A three-core ribbon lead leaves a splash-proof servo through its plastic end wall. This part seals lead and wall. Measure from the wall's outer face.

- Window: 5.8 × 2.3 mm, corners R0.8, through a wall 2.1 mm thick.
- Along one long side of the window, from 1.5 mm off its middle, the outer face steps out by 0.2 mm.
- Ribbon: three cores of 1.2 mm at 1.2 mm pitch, in line along the window's length.
- Goes in from outside by hand and must stay in. Sealant behind it takes the pull on the lead.
- Inside, about 4 mm is free behind the outer face.
- The lead is bent sharply at the exit in use.
- Rain, mud, 0 to 50 °C.
- 100,000 a year.

It has to stretch through a hole and then seal it, so it is rubber. EPDM stands weather and water. It is compression-moulded, and the inner flange strips out of the mould by bending.

The neck is 6.1 × 2.6 mm, which is 0.15 mm oversize on every side of the window. Outside, a collar of 8.8 × 4.4 mm covers the edge. With a flat back, 0.7 mm of its height would run 0.2 mm deep into the step beside the window, and it couldn't lie flat. So the collar's back has a relief 0.25 mm deep along both long edges, from 1.4 mm off the middle outward, and the grommet fits either way up. Along each long side of the window only 0.25 mm of the back still bears on the wall, and the edge away from the step stands open by the relief's depth; the seal is the neck's. Inside, a flange laps the window by 0.5 mm. Its tip tapers at 30° to about 5.4 × 1.9 mm, smaller than the window, so it finds its way in.

The bore has three 1.0 mm lobes joined by a 0.4 mm slot. Each 1.2 mm core is squeezed by 0.2 mm, and the rubber also closes on the webs between cores. A funnel at the outer end helps to thread the ribbon. The nose stands out 3.3 mm and supports the lead where it bends.

The model, in CadQuery:

```python
"""Grommet. Along Z from the cap's outer wall (z = 0) outward."""

import cadquery as cq

LENGTH = 40
LEAD_IN = 0.3
SLEEVE_WALL = 1.5
BORE_L = LENGTH - 2 * SLEEVE_WALL
LIP_L = BORE_L - 1.6
CAP_STEP = 0.2
CORE_D = 1.2
CORE_HOLE_D, CORE_WEB = 1, 0.4  # the grommet's bore, under the ribbon's size
NOSE_W, NOSE_H, NOSE_L, COLLAR_W, COLLAR_H, COLLAR_T = 7, 3.2, 3.3, 8.8, 4.4, 1.3
RELIEF_Y, RELIEF_H = 1.4, 0.25  # where the relief in the collar's back starts, and its depth; the wall's step is 0.2 high, from 1.5 on
WINDOW_W, WINDOW_H, WINDOW_R, NECK_SQUEEZE = 5.8, 2.3, 0.8, 0.15
FLANGE_LAP, FLANGE_T, FLANGE_LAND, FLANGE_TAPER = 0.5, 1.6, 0.4, 30  # the grommet's inner flange, whose tip is smaller than the window
GROMMET_NECK = (LENGTH - LIP_L) / 2 - CAP_STEP + 0.05


def level(z):
    return cq.Workplane("XY", origin=(0, 0, z))


def level_down(z):
    return cq.Workplane(cq.Plane((0, 0, z), (1, 0, 0), (0, 0, -1)))


def rounded_rect(width, height, radius):
    return cq.Sketch().rect(width, height).vertices().fillet(radius)


collar = (
    level(0)
    .placeSketch(rounded_rect(COLLAR_W, COLLAR_H, 0.7))
    .extrude(COLLAR_T)
    .faces(">Z")
    .edges()
    .fillet(0.3)
)
# relief along both long edges of the collar's back, clear of the step beside the window
relief = (
    level(0)
    .rarray(1, 2 * RELIEF_Y + COLLAR_H, 1, 2)
    .rect(2 * COLLAR_W, COLLAR_H)
    .extrude(RELIEF_H)
)
nose = (
    level(COLLAR_T)
    .placeSketch(rounded_rect(NOSE_W, NOSE_H, 0.6))
    .extrude(NOSE_L - COLLAR_T, taper=2)
    .faces(">Z")
    .edges()
    .fillet(0.3)
)

# neck, oversize in the window, and a flange with a lead-in behind it
neck = (
    level_down(0)
    .placeSketch(
        rounded_rect(WINDOW_W + 2 * NECK_SQUEEZE, WINDOW_H + 2 * NECK_SQUEEZE, WINDOW_R + NECK_SQUEEZE)
    )
    .extrude(GROMMET_NECK)
)
flange_outline = rounded_rect(WINDOW_W + 2 * FLANGE_LAP, WINDOW_H + 2 * FLANGE_LAP, WINDOW_R + FLANGE_LAP / 2)
flange = level_down(-GROMMET_NECK).placeSketch(flange_outline).extrude(FLANGE_LAND)
flange_tip = (
    level_down(-GROMMET_NECK - FLANGE_LAND)
    .placeSketch(flange_outline)
    .extrude(FLANGE_T - FLANGE_LAND, taper=FLANGE_TAPER)
)

# a three-lobed bore that seals and grips the ribbon, with a funnel to thread it by
bore = (
    level(0)
    .rarray(CORE_D, 1, 3, 1)
    .circle(CORE_HOLE_D / 2)
    .extrude(2 * NOSE_L, both=True)
    .union(level(0).rect(2 * CORE_D, CORE_WEB).extrude(2 * NOSE_L, both=True))
)
funnel = (
    level_down(NOSE_L)
    .slot2D(3 * CORE_D + LEAD_IN, CORE_D + LEAD_IN)
    .extrude(1.2, taper=25)
)

result = (
    collar.cut(relief)
    .union(nose)
    .union(neck)
    .union(flange)
    .union(flange_tip)
    .cut(bore)
    .cut(funnel)
)
```
